At the end of a ball screw away from its motor, a stand supports the floating bearing. It is also the carriage's end stop. Datum: the screw's axis, at the stop face; x points toward the carriage, y to the rear.

- Bearing housing: seats at x −12 from outside, reaches x −21; spigot 40 x 8 mm, flange 52 mm square, four M5 on a 50 mm circle at 45°.
- The 32 mm bearing is already on the shaft when the stand slides over it; the housing follows. The shaft ends at x −23.
- Base: 62 mm below the axis; M6 threads at (−40, −7) and (−40, 19); 4 mm pins, 3.5 mm high, at (−28, −8) and (−28, 20).
- Screws are driven from above.
- A carriage deck passes in front of y −16.5, up to 31.2 mm below the axis.
- Stop load: 540 N toward −x, 24 to 28 mm above the base.
- Dry hall, light oil mist; 50 a year.

An angle does the job: a 12 mm upright, set by the stop face and the housing's seat, and a foot pointing away from the carriage. The foot is 48 mm long, so its screws lie beyond the shaft's end and a driver reaches them from above.

The 40 mm bore takes the housing's spigot. It also leaves 4 mm round the bearing, so the stand can be lifted over its 3.5 mm pins as it slides on. One pin enters a round hole, the other a slot that points at it.

The head is 52 mm wide, like the housing. The leg below starts at y −14, leaving 2.5 mm to the deck, and the head clears the deck's screws by 5.2 mm.

At the stop, 540 N acts up to 16.5 mm above the 11.5 mm foot. On a 40 x 12 mm leg that is 9 MPa, so 6061-T6 is ample. At 50 a year it is milled from a block and anodised.

CAD program (build123d, mm):

```python
"""Idle stand. An angle that carries the floating bearing; its foot points away from the carriage."""

import math
from build123d import *

CLEARANCE = {2: 2.2, 2.5: 2.7, 3: 3.4, 4: 4.5, 5: 5.5, 6: 6.6}
DOWEL_SLIP = 4.02
LEAD_IN = 0.5
DOWEL_SLOT_L, DOWEL_MOUTH_D, DOWEL_DRILL_D = 5, 5.6, 3.85
STAND_DROP = 62
STAND_T, CORNER = 12, 5
IDLE_W, IDLE_L, IDLE_FOOT_T = 52, 48, 11.5
LEG_FRONT = -14  # cut back, so that the deck passes underneath
LEG_R = 3.5
IDLE_SCREWS = [(-40, y) for y in (-7, 19)]
IDLE_DOWELS = [(-28, y) for y in (-8, 20)]
SPIGOT_D = 40
FLANGE_CIRCLE = 50


def rims(builder, d, axis, at):
    """The round edges of diameter d that lie at this place along the axis."""
    circles = builder.edges().filter_by(GeomType.CIRCLE).filter_by(lambda e: abs(2 * e.radius - d) < 0.005)
    return circles.filter_by_position(axis, at - 0.01, at + 0.01)


def square_pattern(circle):
    """Four places at 45 degrees on a bolt circle."""
    half = circle / 2 * math.sqrt(0.5)
    return [(half, half), (-half, half), (-half, -half), (half, -half)]


def upright_outline(width, bore):
    """A square head round the screw's axis, on a leg that is cut back at the front."""
    half = width / 2
    with BuildSketch(Plane.YZ) as outline:
        Polygon((LEG_FRONT, -STAND_DROP), (half, -STAND_DROP), (half, half), (-half, half), (-half, -half), (LEG_FRONT, -half), align=None)
        chamfer(outline.vertices().group_by(Axis.Y)[-1], CORNER)
        fillet(outline.vertices().sort_by_distance((LEG_FRONT, -half))[0], LEG_R)
        Circle(bore / 2, mode=Mode.SUBTRACT)
    return outline.sketch


def leg_section(width, height):
    with BuildSketch(Plane.YZ) as section, Locations((LEG_FRONT, -STAND_DROP)):
        Rectangle(width / 2 - LEG_FRONT, height, align=Align.MIN)
    return section.sketch


def dowel_slot(dowels):
    """The slot for a foot's second pin."""
    (x0, y0), (x1, y1) = dowels
    with BuildSketch() as slot, Locations((x1, y1)):
        SlotOverall(DOWEL_SLOT_L, DOWEL_SLIP, rotation=math.degrees(math.atan2(y1 - y0, x1 - x0)))
    return slot.sketch


def on_sole(points, drop):
    """Places on a foot's underside, facing down."""
    return [Plane((x, y, -drop), z_dir=(0, 0, -1)) for x, y in points]


upright, foot = upright_outline(IDLE_W, SPIGOT_D), leg_section(IDLE_W, IDLE_FOOT_T)
slot = Pos(0, 0, -STAND_DROP) * dowel_slot(IDLE_DOWELS)
with BuildPart() as stand:
    extrude(upright, amount=STAND_T, dir=(-1, 0, 0))
    extrude(foot, amount=-IDLE_L)
    with Locations(Plane.YZ), Locations(*square_pattern(FLANGE_CIRCLE)):
        Hole(5 / 2)
    with Locations(*on_sole(IDLE_SCREWS, STAND_DROP)):
        Hole(CLEARANCE[6] / 2, IDLE_FOOT_T)
    extrude(slot, amount=IDLE_FOOT_T, mode=Mode.SUBTRACT)
    with Locations(on_sole(IDLE_DOWELS, STAND_DROP)[0]):
        Hole(DOWEL_SLIP / 2, IDLE_FOOT_T)
    with Locations(*on_sole(IDLE_DOWELS, STAND_DROP)):
        CounterSinkHole(DOWEL_DRILL_D / 2, DOWEL_MOUTH_D / 2, IDLE_FOOT_T, counter_sink_angle=90)
    chamfer(rims(stand, SPIGOT_D, Axis.X, 0) + rims(stand, SPIGOT_D, Axis.X, -STAND_T), LEAD_IN)

result = stand.part
```
